Hold a small servo inside a robot's two-part forearm. Its output axis is x, and its face is the plane x = 0, with the body behind.

The servo measures 20 mm in y and runs from z = −10 to 24. A 9 mm boss, 1.2 mm high, surrounds the shaft. Four lugs, 2 mm thick, have 2.3 mm holes at y = ±7.5, z = −7.5 and 21.5, and can be screwed only from behind. Stall torque is 0.87 N m.

The shells' screw posts meet at z = −1.2, at x = 5.5, y = ±14.6, with 2 mm screws through them; the upper posts can be cut back to make room. In front, a bulkhead starts at x = 2.5 within y = ±9, a coiled lead needs 11.2 mm of radius, and a bearing's wall stands at x = 8.2. The shells' side walls stand at y = ±17.5.

Make 3,000 a year, with no new mould.

The screws come from behind, so the threads have to be in the piece itself, and they have to be strong in very little depth. Galvanised steel 1.2 mm thick gives three turns of M2, tapped at the four lug positions. Laser cutting and bending need no mould.

The plate covers the servo's face, with a 9.2 mm hole round its boss. Wings run out on both sides and end in two feet, 5.4 mm wide, bent forward between z = −1.2 and 0. The shell screws pass through them, so the posts clamp the feet and no extra screws are needed. Notches beside the wings free the bends from the plate.

At stall each foot takes 0.87 / 0.0292 = 30 N. Over 4.9 mm to the screw that bends it with about 113 MPa, below the 140 MPa at which even a softer grade of this sheet starts to yield. The feet stay 11.9 mm off the axis, outside the lead, and stop at x = 7.9.

CAD program (build123d, mm):

```python
"""Roll bracket. Carries the J4 servo by its four lugs; the servo's face lies on x = 0 and the roll axis is x."""

from collections import namedtuple
from math import radians, tan
from build123d import *

FOREARM_L = 107.5
FINE = 0.6  # ribs, bosses and pockets
TONGUE_H = 1.2
PLAY = 0.1  # a side, between mouldings and what they locate
ROLL_GAP = 0.5
Tapping = namedtuple("Tapping", "d head head_h pilot clear well boss")
ST2 = Tapping(2, 3.8, 1.6, 1.6, 2.3, 4.2, 4)
POST_Z = -TONGUE_H  # where the posts of two half shells meet
Horn = namedtuple("Horn", "d square thread clear pilot well spline root collar floor dowel dowel_l dowel_r grip")
SMALL_HORN = Horn(16, 8, 2, 2.3, 6.6, 4.4, 4, 3.6, 6, 2.2, 2.5, 8, 5.8, 0.005)
Servo = namedtuple("Servo", "length width height nose step boss horn")
SMALL_SERVO = Servo(34, 20, 23, 10, 12, 9, SMALL_HORN)
LUG_INSET = 2.5
Coupling = namedtuple("Coupling", "length width height nose grip latch pitch")
WRIST_COUPLING = Coupling(10, 6.1, 4.2, 3, 1.5, 0, 1.25)
Bearing = namedtuple("Bearing", "bore outer width land lip ball")
ARM_BEARING = Bearing(25, 32, 4, 27.4, 30, 1.6)
Hub = namedtuple("Hub", "horn bearing neck flange_z seat_z top pilot pilot_h square cable_r cable_d cable_bore")
ROLL_HUB = Hub(SMALL_HORN, ARM_BEARING, 8, 8.5, 9.5, 13.5, 6.6, 1, 8, 8, 7.5, 5.5)
LIP_T = 1.2
Cheek = namedtuple("Cheek", "radius length corner inner face screws horn coupling cradle")  # cradle: x, y and angle of the coupling's mouth
WRIST = Cheek(20, 52.8, 0, 19.7, 30.7, ((-10, 15), (-10, -15), (-44, 11.2), (-44, -11.2)), SMALL_HORN, WRIST_COUPLING, (-34, 0, 0))
BRACKET_T = 1.2
FORE_END = FOREARM_L - WRIST.length - ROLL_GAP
J4_SERVO_X = FORE_END - LIP_T - ROLL_HUB.top
FOOT_SCREW_X, FOOT_SCREW_Y = 45, 14.6  # the front screws also clamp the feet of the J4 servo's bracket
ROLL_FOOT_W, ROLL_FOOT_END, ROLL_WING_Z = 5.4, 47.4, (3, 9, 16)  # wings: their notch, their top and where they have run in


def lean(height, draft=FINE):
    return abs(height) * tan(radians(draft))


def pin(d, z0, z1, at=(0, 0), grow=0):
    """A round boss or hole that is d across at z0 and widens toward z1 by the draft."""
    plane, h = Plane((*at, z0), x_dir=(1, 0, 0), z_dir=(0, 0, 1 if z1 > z0 else -1)), abs(z1 - z0)
    return Solid.make_cone(d / 2, d / 2 + lean(h, grow), h, plane) if grow else Solid.make_cylinder(d / 2, h, plane)


def lugs(servo):
    return [(x, s * (servo.width / 2 - LUG_INSET)) for x in (servo.nose - LUG_INSET, servo.nose - servo.length + LUG_INSET) for s in (1, -1)]


def roll_bracket_outline(foot):
    """Half of the J4 bracket's plate as (y, z) about the roll axis; the wing ends at z = foot."""
    half, (notch, top, waist) = SMALL_SERVO.width / 2, ROLL_WING_Z
    inner, outer = FOOT_SCREW_Y - ROLL_FOOT_W / 2, FOOT_SCREW_Y + ROLL_FOOT_W / 2
    return [(half, -SMALL_SERVO.nose), (half, notch), (inner, notch), (inner, foot), (outer, foot), (outer, top), (half, waist), (half, SMALL_SERVO.length - SMALL_SERVO.nose)]


t, end = BRACKET_T, ROLL_FOOT_END - J4_SERVO_X
half = roll_bracket_outline(POST_Z + 2 * t)
with BuildPart() as bracket:
    with BuildSketch(Plane.YZ):
        Polygon(*half, *((-y, z) for y, z in reversed(half)), align=None)
        Circle(SMALL_SERVO.boss / 2 + PLAY, mode=Mode.SUBTRACT)
        with Locations(*((y, -x) for x, y in lugs(SMALL_SERVO))):
            Circle(SMALL_HORN.thread / 2, mode=Mode.SUBTRACT)
    extrude(amount=t)
    for s in (1, -1):
        with BuildSketch(Plane.XZ.offset(s * FOOT_SCREW_Y)):
            Polygon((0, POST_Z), (end, POST_Z), (end, POST_Z + t), (t, POST_Z + t), (t, POST_Z + 2.1 * t), (0, POST_Z + 2.1 * t), align=None)
            fillet(vertices().sort_by_distance((0, POST_Z))[0], 2 * t)
            fillet(vertices().sort_by_distance((t, POST_Z + t))[0], t)
        extrude(amount=ROLL_FOOT_W / 2, both=True)
    add([pin(ST2.clear, POST_Z, POST_Z + t, (FOOT_SCREW_X - J4_SERVO_X, s * FOOT_SCREW_Y)) for s in (1, -1)], mode=Mode.SUBTRACT)

result = bracket.part
```
